This block carries one driven wheel of a mobile robot and slides up and down on two fixed posts. We need 200 a year. All sizes count from the wheel's axis.

- Posts: 12 mm, upright, 40 mm before and behind the axis. Each runs in two linear bushes, 21 mm outside and 30 mm long, rated at 410 N, spread as far apart as possible and held in the block by retaining compound.
- A spring washer rests above the block on each post, at 72 mm height.
- Axle: 16 mm, with a flat 7 mm below the axis. A 40 x 34 x 8 mm steel plate with four 5.5 mm holes on 26 x 20 mm presses on the flat and takes the torque.
- The wheel's mid-plane is 43.5 mm outboard of the posts, its inner face 21 mm.
- The wheel must drop out downward with the block in place.
- The base plate's top is 7 mm below the axis, with a 60 x 44 mm opening under the axle. The block must stop there.
- Load: 230 N upward at the wheel, 15 N m of torque. At the wheel's 85 mm radius that torque pushes along the floor with 176 N. Indoors.

The wheel hangs 43.5 mm outboard, so it tries to tip the block: 230 N x 0.0435 = 10 N m. Two towers 72 mm high hold the bushes with their centres 41 mm apart, which makes about 120 N on each bush. The push along the floor acts 85 + 56.5 = 141.5 mm below the upper bushes' centres, so it adds 176 x 141.5 / (2 x 41), or about 300 N, on each lower bush, at right angles to that. It is outboard too, and twists the block with 176 N x 0.0435 = 7.7 N m; over posts 80 mm apart that is 48 N more beside the 120 N. The worst bush bears about 350 N in all, within its 410 N.

Between the towers the block is cut down to a bridge. A 16 mm groove, open downward, takes the axle and leaves 12 mm of metal over it. Weight and push together bend that section with about 13 N m, or 16 MPa over its 34 mm width, which 6061 takes easily.

The foot ends 6.7 mm below the axis, 0.3 mm short of the axle's flat, so the plate clamps the axle before it meets the block. Four M5 threads hold it. The towers' undersides land on the base plate after 7 mm of drop.

It is milled in three set-ups. The last reams both 21 mm bush seats together, because they must be parallel for the block to slide.

The part in CadQuery (millimetres):

```python
"""Axle block. Its groove opens downward, so that a wheel drops out once the clamp is off."""

import cadquery as cq

PLATE_T = 8
CHASSIS_Z = 70
FLOOR_Z = CHASSIS_Z + PLATE_T
WHEEL_R = 85
AXLE_D = 16
AXLE_FLAT = 7
GUIDE_X = 40
BUSH_D = 21
AXLE_CLAMP, AXLE_HOLES = (40, 34, 8), (26, 20)
DROP = 7
BLOCK_H = 72
SLIDER_Z = FLOOR_Z + DROP
METRIC = {2: (0.4, 2.4, 3.8), 2.5: (0.45, 2.9, 4.5), 3: (0.5, 3.4, 5.5), 4: (0.7, 4.5, 7), 5: (0.8, 5.5, 8.5), 6: (1, 6.6, 10), 8: (1.25, 9, 13)}


def tap(places, m, depth):
    """A blind thread, with its tap drill two pitches deeper."""
    pitch = METRIC[m][0]
    thread = places.circle(m / 2).extrude(depth)
    return thread.union(places.circle((m - pitch) / 2).extrude(depth + 2 * pitch))


def edges_at(x, z):
    """The edges along Y at -x and x, at height z."""
    return cq.selectors.BoxSelector((-x - 1, -1, z - 1), (x + 1, 1, z + 1))


low, foot, r = SLIDER_Z - WHEEL_R, 0.3 - AXLE_FLAT, AXLE_D / 2
top, half = low + BLOCK_H, AXLE_CLAMP[0] / 2

slider = (
    cq.Workplane("XZ")
    .polyline([(-54, top), (-54, low), (-half - 6, low), (-half, foot), (half, foot), (half + 6, low), (54, low), (54, top),
               (26, top), (26, low + 20), (-26, low + 20), (-26, top)])
    .close()
    .extrude(AXLE_CLAMP[1] / 2, both=True)
)
slider = slider.edges("|Y").edges(edges_at(half + 6, low)).fillet(6.5)
slider = slider.edges("|Y").edges(edges_at(26, low + 20)).fillet(8)

groove = cq.Workplane("XZ").center(0, -r).slot2D(2 * AXLE_D, AXLE_D, 90).extrude(AXLE_CLAMP[1], both=True)
bushes = (
    cq.Workplane("XY", origin=(0, 0, low))
    .pushPoints([(-GUIDE_X, 0), (GUIDE_X, 0)])
    .circle(BUSH_D / 2)
    .extrude(BLOCK_H)
)  # bush seats
threads = tap(cq.Workplane("XY", origin=(0, 0, foot)).rarray(*AXLE_HOLES, 2, 2), 5, 11)

result = slider.cut(groove).cut(bushes).cut(threads)
```
